- Purpose: carry six cables and tubes, a bundle of 14 mm, through a robot's turning forearm joint, away from the fast input shaft and out of the grease.
- Datum: the face where the reducer's output meets the forearm. The pipe turns with the forearm, ±190° at up to 550°/s.
- Forearm side: a 34 mm H7 seat, 5 mm deep. Reducer side: a 34 mm pilot bore, 5 mm deep and open at the back, where the input shaft's wave generator spins, 5.05 mm behind the datum. The two must be centred on each other.
- The input shaft has a 19 mm bore and ends 49.5 mm behind the datum.
- A lip seal for an 18 mm shaft sits 51.5 to 55.5 mm behind it.
- Beyond the seal, a rubber guard must fit over the end.
- 4,000 a year.

Between a 14 mm bundle and a 19 mm spinning bore there is little to share out. The seal sets the outside at 18 mm, which leaves 0.5 mm all round to the shaft. A 15.4 mm bore leaves a 1.3 mm wall and lets the bundle twist freely.

One end carries a collar that does the centring. Its first 5 mm are 34.07 mm across and press into the forearm; the next 4.8 mm are 33.96 mm and slide into the reducer. No other spigot is needed. The collar stops 0.2 mm short of the pilot's inner end, so the joint closes on its faces. The pilot has no floor, and the spinning wave generator is only 0.25 mm from the collar. General tolerances could use that up, so the collar's 9.8 mm and the forearm seat's 5 mm must each be held to ±0.05 mm, and the pipe pressed home; that leaves at least 0.15 mm.

The tube runs 67.5 mm back from the datum, 12 mm past the seal, for the guard. I turn it from 6061-T6 bar, which is light and quick to cut, and hard anodise it, as bare aluminium would wear under the lip.

The part in FreeCAD (millimetres):

```python
"""J4 pipe. z runs from its rear end, which takes the guard, toward the forearm; the brief's datum is at z = 67.5."""

import FreeCAD as App
import Part
from FreeCAD import Vector

LEAD, EDGE = 0.5, 0.3  # a lead-in chamfer, and a broken edge
PLAY = 0.04  # comes off a spigot
TIGHT = 0.07  # goes onto a pressed spigot
SIZE_17_PILOT = 34

ELBOW_NOSE = 94.5
J4_FACE = ELBOW_NOSE + 1
PIPE_SEAL = (18, 26, 4)


def contour(steps, outward):
    """The (radius, z) corners of a row of steps, with every open edge broken; grooves stay sharp."""
    points, starts = [], [0] + [z for d, z in steps]
    for k, (d, end) in enumerate(steps):
        for z, way, other in ((starts[k], 1, k - 1), (end, -1, k + 1)):
            inner = 0 <= other < len(steps)
            rise = (d - steps[other][0]) / 2 * outward if inner else 9
            groove = inner and outward > 0 and 0 < other < len(steps) - 1 and steps[other][0] < min(steps[other - 1][0], steps[other + 1][0])
            size = (EDGE if inner or end - starts[k] < 2 else LEAD) if d and rise > 0.6 and not groove else 0
            points += [(d / 2 - outward * size, z), (d / 2, z + way * size)][::way] if size else [(d / 2, z)]
    return points


J4_PIPE_X = 28
outside = [(PIPE_SEAL[0], 62.7), (SIZE_17_PILOT - PLAY, J4_FACE - J4_PIPE_X), (SIZE_17_PILOT + TIGHT, 72.5)]
inside = [(15.4, 72.5)]

points = [Vector(r, 0, z) for r, z in contour(outside, 1) + contour(inside, -1)[::-1]]
profile = Part.Face(Part.makePolygon(points + points[:1]))

result = profile.revolve(Vector(0, 0, 0), Vector(0, 0, 1), 360)
Part.show(result)
```
